The body of an electric rod cylinder, 1,000 a year for dry indoor use, joins a front flange to a belt housing 315 mm behind it and guides a 32.9 mm plastic ring that slides along its axis. Each end receives a 32.96 mm spigot (14 mm long in front, 6.5 mm behind), four M4 screws on a 33 mm square that enter up to 10.5 mm, and a pressed 3 x 8 mm dowel, 3 mm proud, 10 mm across and 17 mm up from the axis; a rare overrun pulls the ends apart with 3 kN. Outside it is 42 mm square for existing brackets, held by M3 square nuts (5.5 x 5.5 x 1.8 mm) in two rows 20 mm apart on both sides and underneath, and the side nuts must also drop in just ahead of two holders that start 282 mm from the front end.

Bore, nut rows and screw positions are the same along the whole length, so an extrusion in 6063-T6 gives nearly all of the shape, and 315 m a year justifies a die. The bore is extruded at 32.5 mm and honed to 33 mm, which centres both spigots and gives the ring 0.1 mm of play.

Four 3.3 mm channels come with the section and are tapped M4, 13 mm deep at each end. An overrun puts 3,000 / 4 = 750 N on each screw.

The grooves have a 3.2 mm mouth, 1.5 mm lips and 6 mm of width inside, so a nut slides but cannot turn. They are 4.5 mm deep, which leaves about 1.5 mm of wall to the bore at the nearest corner. The lips are cut away for 8 mm at the rear end. On the sides a second entry, 10 mm long, is centred 275 mm from the front, clear of the holders.

The part in build123d (millimetres):

```python
"""Case."""

import math
from build123d import *

FRAME = 42
FRAME_R = 3
CORE = {3: 2.5, 4: 3.3, 5: 4.2}  # tap drills
DRILL_POINT = 140
EDGE = 0.3
FLANGE_T = 10
CASE_X, CASE_L = FLANGE_T, 315
CASE_BORE = 33
PORT_PITCH, PORT_TAP = 33, 13  # four screw channels, tapped M4 at both ends, the depth
DOWEL_D, DOWEL_L, DOWEL_PROUD, DOWEL_AT = 3, 8, 3, (10, 17)  # one in each end clocks flange and belt housing
DOWEL_TIGHT = DOWEL_D - 0.02
DOWEL_SEAT = DOWEL_L - DOWEL_PROUD + 0.5
REAM_STOCK, REAM_RUN_OUT = 0.2, 0.5  # the drill under a blind reamed hole
SLOT_PITCH = 20  # grooves for DIN 562 M3 square nuts, two on each of three sides
SLOT_MOUTH, SLOT_LIP, SLOT_W, SLOT_DEPTH, SLOT_R = 3.2, 1.5, 6, 4.5, 0.4
SLOT_SEAT_R = 0.2  # at both edges of a lip's underside: a nut bears on 10.4 mm2, with 160 MPa at 1 N m
ENTRY_L, ENTRY_DEPTH = 8, 2  # the grooves' lips are cut away at the rear end, where nuts drop in
SIDE_ENTRY_X, SIDE_ENTRY_L = 285, 10  # and on the two sides also ahead of the cover holders
LINE_PITCH, LINE_W, LINE_DEPTH = 22, 1.2, 0.5  # two fine lines along the top


def square(across, up=None, about=0):
    return [(i * across / 2, about + k * (up or across) / 2) for i, k in ((-1, -1), (1, -1), (1, 1), (-1, 1))]


PORTS = square(PORT_PITCH)


def contour(corners, inside=False):
    """The corners with their chamfers cut, as (diameter, z) points."""
    way = 1 if inside else -1
    path = [Vector(d / 2, z) for d, z, *_ in corners]
    path = [path[0] + Vector(way, 0), *path, path[-1] + Vector(way, 0)]
    points = []
    for before, here, after, corner in zip(path, path[1:], path[2:], corners):
        points += [here + (near - here).normalized() * corner[2] for near in (before, after)] if len(corner) > 2 else [here]
    return [(round(2 * p.X, 4), round(p.Y, 4)) for p in points]


def half_section(outside, inside):
    with BuildSketch(Plane.XZ) as section:
        Polygon(*[(d / 2, z) for d, z in outside + inside[::-1]], align=None)
    return section.sketch


def turned(outside, inside):
    with BuildPart() as body:
        revolve(half_section(outside, inside), Axis.Z)
    return body.part


def blind_reamed(d, depth):
    """The room of a blind reamed hole that runs down from z = 0."""
    drilled = round(d - REAM_STOCK, 1)
    point = drilled / 2 / math.tan(math.radians(DRILL_POINT / 2))
    outside = contour([(d, -depth), (d, 0, EDGE)], True)[::-1] + [(drilled, -depth), (drilled, -depth - REAM_RUN_OUT)]
    return turned(outside, [(0, 0), (0, -depth - REAM_RUN_OUT - point)])


def rims(face, diameter):
    return face.edges().filter_by(GeomType.CIRCLE).filter_by(lambda e: abs(2 * e.radius - diameter) < 1e-3)


def face_at(part, z):
    return part.faces().filter_by(Plane.XY).filter_by(lambda f: abs(f.center().Z - z) < 1e-3).sort_by(SortBy.AREA)[-1]


def case_section(bore=CASE_BORE):
    with BuildSketch() as groove:
        with Locations((-SLOT_DEPTH, 0)):
            Rectangle(SLOT_DEPTH - SLOT_LIP, SLOT_W, align=(Align.MIN, Align.CENTER))
        Rectangle(2 * SLOT_LIP + 1, SLOT_MOUTH)
        fillet(groove.vertices().group_by(Axis.X)[0], SLOT_R)
        fillet(groove.vertices().filter_by(lambda v: abs(v.X + SLOT_LIP) < 1e-3), SLOT_SEAT_R)
    with BuildSketch() as section:
        RectangleRounded(FRAME, FRAME, FRAME_R)
        with PolarLocations(FRAME / 2, 3, 180, 270):
            with Locations((0, -SLOT_PITCH / 2), (0, SLOT_PITCH / 2)):
                add(groove.sketch, mode=Mode.SUBTRACT)
        outermost = section.vertices().filter_by(lambda v: abs(max(abs(v.X), abs(v.Y)) - FRAME / 2) < 1e-3)
        fillet(outermost.filter_by(lambda v: min(abs(v.X), abs(v.Y)) < FRAME / 2 - FRAME_R - 1), SLOT_R)
        with Locations((-LINE_PITCH / 2, FRAME / 2), (LINE_PITCH / 2, FRAME / 2)):
            RectangleRounded(LINE_W, 2 * LINE_DEPTH, SLOT_R, mode=Mode.SUBTRACT)
        Circle(bore / 2, mode=Mode.SUBTRACT)
        with Locations(*PORTS):
            Circle(CORE[4] / 2, mode=Mode.SUBTRACT)
    return section.sketch


with BuildPart() as case:
    extrude(case_section(), amount=CASE_L)
    for z, turn in ((0, 180), (CASE_L, 0)):
        with Locations(*[Location((u, v, z), (turn, 0, 0)) for u, v in PORTS]):
            Hole(4 / 2, PORT_TAP)
        with Locations(Location((*DOWEL_AT, z), (turn, 0, 0))):
            add(blind_reamed(DOWEL_TIGHT, DOWEL_SEAT), mode=Mode.SUBTRACT)
    chamfer(rims(face_at(case, 0), CASE_BORE) + rims(face_at(case, CASE_L), CASE_BORE), EDGE)
    for turns, middle, length in (((0, 180, 270), CASE_L, 2 * ENTRY_L), ((0, 180), SIDE_ENTRY_X - CASE_X, SIDE_ENTRY_L)):
        with BuildSketch(*[Plane.YZ.rotated((0, 0, turn)).offset(FRAME / 2) for turn in turns]):
            with Locations((-SLOT_PITCH / 2, middle), (SLOT_PITCH / 2, middle)):
                SlotOverall(length, SLOT_W, rotation=90)
        extrude(amount=-ENTRY_DEPTH, mode=Mode.SUBTRACT)

result = case.part
```
